A gripper's identification has to stay readable on its hard-anodised aluminium body, in a dry workshop at 5 to 60 °C with some grease about. It goes on an upright flat 30.3 mm wide, where the space between a 4 mm high notch at the base and a grease nipple's recess starting 26.8 mm above the base is free. Nothing bears on it, no holes may be made in the body for it, and 400 are needed a year.

With no holes allowed and no load to carry, a self-adhesive foil does the job. Aluminium 1050-H14, 0.2 mm thick, lies flat on the body and stands up to grease. Laser cutting gives the outline without a punch, which suits 400 a year. A blank plate would identify nothing: before this one is put on, the text is laser-marked into its face, in letters at least 2 mm high, so that wiping off grease does not take it away.

At 30 mm long, the plate would end only 0.15 mm inside each edge of the flat. That is too little for placing by hand: put on 0.5 mm off centre, it would overhang one edge by 0.35 mm, and that end could lift. The plate is therefore 28 mm long, which leaves 1.15 mm at each end. It is 12 mm high, which fits between the notch and the nipple's recess with room to place it by hand. The ends are full half-rounds, so there are no square corners to catch and lift.

The model, in build123d:

```python
"""Type plate."""

from build123d import *

LABEL_L = 28  # leaves 1.15 at each end of the flat, for placing by hand
LABEL_W = 12
LABEL_T = 0.2  # self-adhesive foil, with its text laser-marked

with BuildPart() as label:
    with BuildSketch():
        SlotOverall(LABEL_L, LABEL_W)
    extrude(amount=LABEL_T)

result = label.part
```
